The needle of a barometer turns on this part, driven by a 0.1 mm cord that pulls with about 0.016 N. Heights start at the rear face of the lower of two brass bridges. These have 0.65 mm bearings at 0 to 1 mm and 6 to 7 mm. The cord arrives at 4.5 mm; 3.4 mm of it must turn the needle by 216 degrees, with one turn in reserve. A hairspring of 0.05 x 0.2 mm strip is fixed at 2.3 mm, and its first turn has a radius of 2.6 mm. The needle's slit brass collet, bored 0.55 mm, reaches from 7.7 to 11.2 mm and is pushed on by hand. Friction must be least, in salt air without oil. 3,000 a year.

Friction torque grows with pivot radius, so the pivots are only 0.6 mm thick. Stainless 303 turns well and needs no plating, which would upset such fits. The pivots are ground after turning.

Between the bridges is a 3 mm hub, 4.8 mm long. Its shoulders leave 0.1 mm of play at each end and take the push when the needle is fitted.

The cord's travel fixes the drum: 3.4 mm / 3.77 rad = 0.9 mm radius to the cord's centre, so a groove is turned to 1.7 mm. It is 1.6 mm wide, enough for the turns to lie side by side. Cross holes of 0.4 mm take the cord's end at 4.0 mm and the hairspring's at 2.3 mm, both for glue.

The last 3 mm taper from 0.6 to 0.5 mm. The tip enters the collet freely, and the collet grips near its mouth, where it springs most easily. The whole spindle is 11.2 mm long.

The part in OpenSCAD (millimetres):

```openscad
// Spindle. Its shoulders lie between the bridges; the cord winds in its hub's groove; its taper lets the collet grip at the mouth.

$fn = 96;

NEEDLE_Z = 33.6;
COLLET_L = 6.9;
SLIT_L = 3.5;
END_PLAY = 0.1;
PLATE_Z = 5;
PLATE_T = 2;
PILLAR_L = 12;
SPACER_L = 5;
BRIDGE_T = 1;
PLATE_TOP = PLATE_Z + PLATE_T;
LOWER_Z = PLATE_TOP + PILLAR_L;
ROCKER_Z = 10;
LONG_ARM = 13.5;
SPINDLE_D = 0.6;
TIP_D = 0.5;
TIP_L = 3;
HUB_D = 3;
WINDING_D = 1.7;
WINDING_L = 1.6;
CORD_HOLE = 0.4;
CORD_RISE = 0.5;
HAIR_Z = 21.3;
HAIR_HOLE = 0.4;
CORD_Z = ROCKER_Z + LONG_ARM;
SPINDLE_TOP = NEEDLE_Z - COLLET_L + SLIT_L;
SPINDLE_HOLES = [[CORD_Z - CORD_RISE, CORD_HOLE], [HAIR_Z, HAIR_HOLE]];

hub_bottom = BRIDGE_T + END_PLAY;
hub_top = BRIDGE_T + SPACER_L - END_PLAY;
groove_bottom = CORD_Z - LOWER_Z - WINDING_L / 2;
groove_top = CORD_Z - LOWER_Z + WINDING_L / 2;
top = SPINDLE_TOP - LOWER_Z;

module spindle() {
    difference() {
        rotate_extrude()
            polygon([
                [0, 0],
                [SPINDLE_D / 2, 0],
                [SPINDLE_D / 2, hub_bottom],
                [HUB_D / 2, hub_bottom],
                [HUB_D / 2, groove_bottom],
                [WINDING_D / 2, groove_bottom],
                [WINDING_D / 2, groove_top],
                [HUB_D / 2, groove_top],
                [HUB_D / 2, hub_top],
                [SPINDLE_D / 2, hub_top],
                [SPINDLE_D / 2, top - TIP_L],
                [TIP_D / 2, top],
                [0, top],
            ]);
        for (hole = SPINDLE_HOLES)
            translate([0, 0, hole[0] - LOWER_Z])
                rotate([0, 90, 0])
                    cylinder(d = hole[1], h = 2 * HUB_D, center = true);
    }
}

spindle();
```
